One rack turns two pinions in opposite directions to swing a gripper's fingers. Heights are from its lower end, with the rack at the top of its stroke.

- Pinions: module 0.8, 19 teeth, 20°, axes 12 mm either side of the rack's axis at 18 mm height. Each has a tooth centred 0.63 mm of pitch arc below that level, on the rack's side.
- Stroke: 12.3 mm down from there.
- Guide: a Ø12 bore from 4 mm up, blind at 32.4 mm.
- Piston: a socket 8.5 × 10 mm with 2 mm corner radii, its 8.5 mm measured from pinion to pinion, takes the lowest 2 mm and must fix the rack's angle. An M4 screw enters 5.9 mm from below.
- A rubber ring, 2 mm thick with a 10 mm hole, lies on the piston and must be held down.
- Load: 343 N along the axis, which one pinion may take alone. Greased.

The pitch lines lie 12 − 7.6 = 4.4 mm from the axis, so a round bar can carry teeth on both sides and still be guided by its round flanks. It is turned from C45 and ground to Ø11.92 for the guide. The tooth tips are 10.4 mm across, and 6.8 mm of solid core remains between the roots.

At the tips the teeth are only 5.8 mm wide. With all the load on one pinion they see about 343 / (5.8 × 0.8 × 0.48) = 154 MPa in bending, and they slide under it, so they are hardened.

Nine gaps a side start at 12.3 mm and run out at the top. They cover the mesh, which moves from 18 to 30.3 mm up the rack. The M4 thread ends well below the first gap.

The foot is Ø9.95 and 4 mm long, with two flats 8.45 apart that set the angle in the socket. The shoulder above it holds the rubber ring down.

The model, in CadQuery:

```python
"""Rack."""

from math import radians, tan
import cadquery as cq

LEAD_IN = 0.3
DRILL_POINT = 140
PITCH = {3: 0.5, 4: 0.7, 5: 0.8, 6: 1}  # ISO metric coarse threads
SHAFT_X, SHAFT_Z = 12, 51
MOUNT_M, MOUNT_SINK = 6, 0.5
ROOF_Z = 37
MODULE = 0.8
TEETH = 19
PRESSURE_ANGLE = 20
BACKLASH = 0.05
PITCH_R = MODULE * TEETH / 2
TOOTH_PITCH = radians(360 / TEETH) * PITCH_R
BUMPER_T = 2
SOCKET_X = 8.5
SOCKET_Y = 10
SOCKET_DEPTH = 2
BOLT_M = 4
RACK_D, RACK_L, RACK_THREAD = 11.92, 31.8, 7.5
SOCKET_PLAY = 0.05
SPIGOT_D, SPIGOT_FLATS = SOCKET_Y - SOCKET_PLAY, SOCKET_X - SOCKET_PLAY
SPIGOT_L, SPIGOT_FLATS_L = SOCKET_DEPTH + BUMPER_T, SOCKET_DEPTH + LEAD_IN
RACK_Z = ROOF_Z - SPIGOT_L
RACK_PITCH_X = SHAFT_X - PITCH_R
RACK_TIP_X = RACK_PITCH_X + MODULE
RACK_GAPS, FIRST_TOOTH = 9, 7  # at the top of the stroke, the lowest gap faces, out of mesh, the seventh tooth after the one at the pinion's top
FIRST_GAP_Z = SHAFT_Z - RACK_Z - (FIRST_TOOTH - TEETH / 4) * TOOTH_PITCH
RACK_FLATS_Z = FIRST_GAP_Z - TOOTH_PITCH / 2


def point_length(d):
    """Length of a drill's point."""
    return d / 2 / tan(radians(DRILL_POINT / 2))


def drill_depth(m, thread):
    """Full depth of the core hole under a blind thread."""
    return thread + 2 * PITCH[m]


def revolved(*points):
    """A round piece, from its half section (radius, z) revolved about Z."""
    return cq.Workplane("XZ").polyline(points).close().revolve(360, (0, 0, 0), (0, 1, 0))


def drilled(d, depth):
    """The room that a drill leaves, from z = 0 down."""
    return revolved((0, 0), (d / 2, 0), (d / 2, -depth), (0, -depth - point_length(d)))


def tapped(m, thread, blind=True):
    """The room of a tapped hole with its countersink, from z = 0 down."""
    sink = MOUNT_SINK if m == MOUNT_M else PITCH[m] / 5
    hole = revolved((0, 0), (m / 2 + sink, 0), (m / 2, -sink), (m / 2, -thread), (0, -thread))
    if blind:
        hole = hole.union(drilled(m - PITCH[m], drill_depth(m, thread)))
    return hole


r, spigot, slope = RACK_D / 2, SPIGOT_D / 2, tan(radians(PRESSURE_ANGLE))
half_gap, root, rim = TOOTH_PITCH / 4 + BACKLASH / 2, -1.25 * MODULE, 2 * MODULE
rack = revolved(
    (0, 0), (spigot - LEAD_IN, 0), (spigot, LEAD_IN), (spigot, SPIGOT_L), (r - LEAD_IN, SPIGOT_L), (r, SPIGOT_L + LEAD_IN),
    (r, RACK_L - LEAD_IN), (r - LEAD_IN, RACK_L), (0, RACK_L),
)

# On each side a flat on the foot, a flat for the tooth tips, and the gaps between the teeth
foot_flat = (
    cq.Workplane("XZ")
    .moveTo(SPIGOT_FLATS / 2, 0)
    .rect(r, SPIGOT_FLATS_L, centered=False)
    .extrude(r, both=True)
)
side = (
    cq.Workplane("XZ")
    .moveTo(RACK_TIP_X, RACK_FLATS_Z)
    .rect(r, RACK_L, centered=False)
    .extrude(r, both=True)
)
gap = (
    cq.Workplane("XZ", origin=(RACK_PITCH_X, 0, FIRST_GAP_Z))
    .polyline([
        (root, -half_gap - root * slope), (rim, -half_gap - rim * slope),
        (rim, half_gap + rim * slope), (root, half_gap + root * slope),
    ])
    .close()
    .extrude(r, both=True)
)
for k in range(RACK_GAPS):
    side = side.union(gap.translate((0, 0, k * TOOTH_PITCH)))

for cutter in (foot_flat, side):
    rack = rack.cut(cutter).cut(cutter.mirror("YZ"))

rack = rack.cut(tapped(BOLT_M, RACK_THREAD).rotate((0, 0, 0), (1, 0, 0), 180))

result = rack
```
